- Half of the inner wall of an air-filled gripping ring; two halves face each other. Four a year.
- The air behind it, at 35 kPa, has to press it onto a bunched washcloth about 22 mm thick.
- Datum: the ring's centre, on the axis of its hole.
- The ring's outer wall has an inside radius of 35 mm to 42 mm each side of the datum. It narrows to 28 mm at the rims, which run from 58 to 62 mm, and is joined airtight to the lining there. It too is in two halves, and at the rims its side seams step over the lining's.
- The cloth and what it carries pull along the hole with 5 N.
- Cloth is threaded through by hand, so nothing may catch it.

The cloth needs grip, and the rims need a sealed lap. So the lining follows an S curve: 28 mm outside radius at the rims, 11 mm over a straight throat 52 mm long.

The air presses on that throat with 0.035 x 2 x pi x 10.6 x 52 = 120 N. With a friction of only 0.2 that holds 24 N, nearly five times the pull.

Plain soft PVC film, 0.4 mm thick, is enough. The lining rests on what it holds, and any creep only closes it further. Each half is formed on a tool and trimmed with a knife.

The side seams are 3 mm wide and stand outward into the air chamber, which leaves the hole smooth for the cloth. They run from rim to rim, and their width is measured square to the hole's axis. Where the S curve slopes at about 45 degrees, that leaves 3 x cos 45 = 2.1 mm across the weld. This is its narrowest place, and it is enough, as the air presses the two seams together and doesn't peel them.

The model, in CadQuery:

```python
"""Gripper lining. Half of the inner wall, which the air presses onto what the ring holds; its seams stand into the chamber and run from rim to rim, 3 mm wide measured square to the hole's axis."""

import cadquery as cq

FILM = 0.4
GRIPPER_RIM_R = 28
GRIPPER_THROAT_R = 11
GRIPPER_HALF = 62
GRIPPER_LIP = 4
GRIPPER_THROAT = 26
GRIPPER_SEAM = 3


def sleeve_band(radius, straight, rim, width):
    """Along the gripper (y) from rim to rim: a lip, an S curve, a straight middle; so wide, away from the axis."""
    lip = GRIPPER_HALF - GRIPPER_LIP
    up, down = [(0, 1), (0, 1)], [(0, -1), (0, -1)]
    return (
        cq.Workplane("XY")
        .moveTo(rim, -GRIPPER_HALF)
        .lineTo(rim, -lip)
        .spline([(radius, -straight)], tangents=up, includeCurrent=True)
        .lineTo(radius, straight)
        .spline([(rim, lip)], tangents=up, includeCurrent=True)
        .lineTo(rim, GRIPPER_HALF)
        .lineTo(rim + width, GRIPPER_HALF)
        .lineTo(rim + width, lip)
        .spline([(radius + width, straight)], tangents=down, includeCurrent=True)
        .lineTo(radius + width, -straight)
        .spline([(rim + width, -lip)], tangents=down, includeCurrent=True)
        .lineTo(rim + width, -GRIPPER_HALF)
        .close()
    )


INNER_WALL = (GRIPPER_THROAT_R - FILM, GRIPPER_THROAT, GRIPPER_RIM_R - FILM)
# the seams start in the middle of the wall
LINING_SEAM = (GRIPPER_THROAT_R - FILM / 2, GRIPPER_THROAT, GRIPPER_RIM_R - FILM / 2)

half = sleeve_band(*INNER_WALL, FILM).revolve(180, (0, 0, 0), (0, -1, 0))
seam = sleeve_band(*LINING_SEAM, GRIPPER_SEAM + FILM / 2).extrude(FILM)

result = half.union(seam).union(seam.mirror("YZ"))
```
